- Each panel has three upright busbars, one a phase: 9,000 a year.
- Datum: the panel's middle, Z up, in mm. The bars stand side by side at 45 pitch, on supports 13 in front of an earthed pan.
- Current: 225 A, fed from the bottom. In a fault, 17 kA peak flows in two neighbouring bars and drives them apart.
- Air: 19 between phases, 12.7 to earthed metal.
- Branch connectors: 21 rows at 19.05 pitch, centred on the datum. Each phase feeds every third row, starting at row 1, 2 or 3. An M5 screw holds each connector from the front.
- Supports: a 4.2 mm screw at Z ±213.
- Feeder: an aluminium lug on an M8 bolt at Z −235. Its toe hooks 3 deep over the bar's lower end, with its face 27.5 below the bolt.

Current, fault force and air gap set the section. At 45 mm pitch with 19 mm of air, a bar can be at most 26 mm wide. Copper flat of 25 × 6 mm leaves 20 mm. At a tapped hole (25 − 5) × 6 = 120 mm² remains, so 225 A gives 1.9 A/mm².

In a fault the bars repel with 2×10⁻⁷ × 17,000²/0.045 = 1,280 N/m. Over the 426 mm between supports the moment is 1.28 × 426²/8 = 29,000 N mm. The bar takes it across its 25 mm width, where the section modulus at a hole is 620 mm³: 47 MPa.

Each phase needs only seven rows, but all 21 are tapped M5. One bar then serves all three phases. The 6 mm thickness gives the screws more than one diameter of thread.

The lower end lies 27 mm below the lug bolt, 0.5 mm from the lug's toe. The bar is sawn from stock flat, drilled and tapped, and tinned because it meets aluminium.

The model, in build123d:

```python
"""Phase bar. 150 mm2 of copper, tapped M5 at every row.
The panel's Z is Y here, from the panel's middle; Z here runs forward from the bar's back face."""

from build123d import *

M5 = 5
M8_HOLE = 8.4
CLEAR_D = 4.5
PITCH = 19.05
ROWS = 21
BAR_W = 25
BAR_T = 6
BAR_UP = 219
BAR_DOWN = 262
BASE_Z = 235
BAR_SCREW_Z = 213


def span(x0, y0, x1, y1):
    return [(x0, y0), (x1, y0), (x1, y1), (x0, y1)]


with BuildPart() as bar:
    with BuildSketch():
        Polygon(span(-BAR_W / 2, -BAR_DOWN, BAR_W / 2, BAR_UP), align=None)
    extrude(amount=BAR_T)
    with GridLocations(0, PITCH, 1, ROWS):
        Hole(M5 / 2)
    with GridLocations(0, 2 * BAR_SCREW_Z, 1, 2):
        Hole(CLEAR_D / 2)
    with Locations((0, -BASE_Z)):
        Hole(M8_HOLE / 2)

result = bar.part
```
